One side of a tilting camera head is driven; the other only needs a pivot. This part is that pivot, fixed to a still upright.

Distances count from the floor of the upright's recess toward the head.

- Upright: recess of 35.03 mm, 2 mm deep. In its floor are six 3.4 mm holes on a 24 mm circle, through which M3 screws reach 5 mm.
- Head: its flat side lies at 3, and swings 45 degrees each way.
- Ball bearing in the head: 35 × 47 × 7 mm, from 3 to 10. Its inner ring must be stopped toward the upright.
- Behind the bearing the head's room is 42 mm wide.
- Load: 100 N across the axis, at three times gravity.
- 20 a year.

With only 100 N to carry, accuracy rules: the pivot must line up with the drive on the far side. The 35 mm end centres it in the upright, so this end, its face, the lip and the journal are all turned in one chucking from 6061; a grooving tool cuts the journal behind the lip before the part is cut off.

The outer end is 35 mm in diameter and fills the upright's recess. A lip of 38 mm, from 2.2 to 3 mm, then stops the bearing's inner ring and stays clear of its outer ring. It stands 0.2 mm off the upright, so only the end face bears and the pivot can't seat askew.

The journal is 35.01 mm, a light press in the bearing, and ends flush with it at 10 mm. Six M3 threads, 6 mm deep, take the screws and end inside the metal. An 8 mm hole runs through the middle.

The part in build123d (millimetres):

```python
"""Trunnion."""

import math
from functools import cache
from types import SimpleNamespace as Sizes
from build123d import *

SEAT = 0.01  # a journal is this much over its bearing
LEAD = 0.5  # lead-in chamfer
PITCH = {2: 0.4, 2.5: 0.45, 3: 0.5, 4: 0.7, 5: 0.8, 6: 1, 8: 1.25}
BEARINGS = {6802: (15, 24, 5), 6804: (20, 32, 7), 6805: (25, 37, 7), 6903: (17, 30, 7), 6807: (35, 47, 7), 6808: (40, 52, 7), 6913: (65, 90, 13), "NUP204": (20, 47, 14)}  # bore, outside, width
WRIST_PLUG = (9, 13.1, 2)
SMALL = Sizes(name="Small", link=60, boss=59, bore=53, neck=42, ring=7, out=7, rim=3.5, output=35, deep=9.5, body=42, flange=(6.5, 27), seat=32, pcd=47.5, m=2.5, n=6, turn=30, spline=(44, 3, 25), out_pcd=24, out_m=3,
              dowels=(), socket=50, hub=10, web=3, radial_m=3, radial_l=8, wave=34, nose=18, stub=14, stator=38, air=26, rotor=18, stack=(32, 40), coil=3, case=40.8, wall=(44, 50),
              bearing=(15, 24, 5), shaft=10.5, tube=(9, 7), brake=39, disc=27, code=23, pillar=17, pillar_m=2.5, leads=(16, 13), board=(41, 37), cable=2.5, plug=WRIST_PLUG, plug_at=(9, 8.3))
CHEEK = (48, 62)
TILT_HALF = 47


def polar(radius, angle):
    return radius * math.cos(math.radians(angle)), radius * math.sin(math.radians(angle))


def circle_of(diameter, count, start=0):
    return [polar(diameter / 2, start + 360 * k / count) for k in range(count)]


def half_section(*steps):
    """The half section of a round piece, through (diameter, z) or (diameter, z, chamfer)."""
    spots = [Vector(s[0] / 2, 0, s[1]) for s in steps]
    points = []
    for k, (step, spot) in enumerate(zip(steps, spots)):
        points += [spot + (spots[i % len(spots)] - spot).normalized() * step[2] for i in (k - 1, k + 1)] if len(step) > 2 else [spot]
    return Face(Wire.make_polygon(points))


def drill(*steps):
    """What a stepped hole takes away, from z = 0 downward."""
    return Solid.revolve(half_section((0, steps[0][1]), *steps, *([(0, steps[-1][1])] if steps[-1][0] else [])), 360, Axis.Z)


def tapped(m, depth):
    """A blind thread, with the tap drill's run-on and point."""
    core, floor = m - PITCH[m], depth + 2 * PITCH[m]
    return drill((m, 0), (m, -depth), (core, -depth), (core, -floor), (0, -floor - 0.3 * core))


def facing(point, way):
    """A place whose z points out of the work."""
    return Location(Plane(point, z_dir=way))


def on_circle(diameter, count, z, start=0, way=1):
    return [facing((x, y, z), (0, 0, way)) for x, y in circle_of(diameter, count, start)]


CHEEK_WEB = (2, 5)
IDLER = 6807
TILT_FACE = CHEEK[0] + CHEEK_WEB[0]  # from the head's middle to the floor of the upright's recess


@cache
def make_trunnion():
    """Bolts to the upright, which is called cheek here. z = 0 is the end face on the recess's floor, and the head lies toward -z"""
    journal, shoulder, end = BEARINGS[IDLER][0] + SEAT, TILT_HALF - TILT_FACE, TILT_HALF - TILT_FACE - BEARINGS[IDLER][2]
    collar = -CHEEK_WEB[0] - 0.2  # it stands off the cheek, so that only the end face bears
    with BuildPart() as trunnion:
        revolve(half_section((8, 0), (SMALL.output, 0, LEAD), (SMALL.output, collar), (38, collar), (38, shoulder), (journal, shoulder), (journal, end, LEAD), (8, end)), Axis.Z)
        with Locations(on_circle(SMALL.out_pcd, 6, 0)):
            add(tapped(3, 6), mode=Mode.SUBTRACT)
    return trunnion.part


result = make_trunnion()
```
